We need a shaft for the hip, knee and ankle hinges of a walking robot, one design for all, 12 a year. Positions are from the middle of the leg.

Bearings with 8 mm bores, 34 to 35 mm out on each side, carry the swinging link. Between them, pulleys with plain polymer bushes swing on the shaft by up to 65°, at 300° a second. Cheeks with 8 mm bores hold the shaft from 38.5 to 43.5 mm on both sides. Beyond them lies a 1.5 mm plate on each side, with a bore of 6.5 mm on the inner side and 8 mm on the outer. The inner plate must be clamped to the shaft so that the shaft can't creep round. M4 screws reach up to 7.2 mm into its ends.

Worst load from the pulleys: 690 N at the middle and 890 N at 20 mm, in the same direction. The shaft goes in from one side, last, through everything.

Taken as a beam on the cheeks, whose middles are 82 mm apart, the shaft sees 573 N × 41 mm = 23.5 N m at its middle. At 8 mm diameter that is 467 MPa, more than mild steel stands, so it is 42CrMo4, hardened and tempered. Hardness also suits the bushes that rub on it.

It is ground to 7.99 mm, which slides through 8 mm bearings without slack that matters. One diameter runs from the inner shoulder to the outer end, so it can be pushed through from the outer side, step first.

The inner end has a step 6.4 mm across and 1.4 mm long. The plate there is 1.5 mm thick, so the end screw clamps it against the shoulder. The outer end is plain and finishes flush with its plate, at 45 mm. Overall length is 89.9 mm.

Both ends are tapped M4, 10 mm deep. Turning makes step and threads; grinding comes after hardening, which would distort a finished size.

The model, in CadQuery:

```python
"""Leg shaft."""

import cadquery as cq

PITCH = {2: 0.4, 2.5: 0.45, 3: 0.5, 4: 0.7, 6: 0.75, 10: 1, 16: 1}
EDGE = 0.3
SHOULDER_EDGE = 0.2
SLIP = 0.01                     # by which a shaft is ground under its bearings' bore
SHAFT_D, SHAFT_HALF, SHAFT_THREAD = 8, 45, 10
LEG_STEP_D = 6.4
STEP_L = 1.4
OUTER_OUT = 43.5
SHAFT_L = SHAFT_HALF + OUTER_OUT + STEP_L


def tapped(body, face, d, depth):
    """Blind threads, and the tap drill's run-on."""
    return body.faces(face).workplane(origin=(0, 0, 0)).cboreHole(d - PITCH[d], d, depth, depth + 2 * PITCH[d])


def turned(*corners):
    """A turned body from its half section: (diameter, z)."""
    return (
        cq.Workplane("XZ")
        .polyline([(d / 2, z) for d, z in corners])
        .close()
        .revolve(360, (0, 0, 0), (0, 1, 0))
    )


def shaft_end(step, length):
    """Diameter and depth from the end: a shaft's step, and its shoulder."""
    d = SHAFT_D - SLIP
    return [(step - 2 * EDGE, 0), (step, EDGE), (step, length), (d - 2 * SHOULDER_EDGE, length), (d, length + SHOULDER_EDGE)]


def make_leg_shaft():
    """Hardened, and ground to g6 for the bearings; Z = 0 is its inner end"""
    shaft = turned((0, 0), *shaft_end(LEG_STEP_D, STEP_L), (SHAFT_D - SLIP, SHAFT_L - EDGE), (SHAFT_D - SLIP - 2 * EDGE, SHAFT_L), (0, SHAFT_L))
    for face in ("<Z", ">Z"):
        shaft = tapped(shaft, face, 4, SHAFT_THREAD)
    return shaft


result = make_leg_shaft()
```
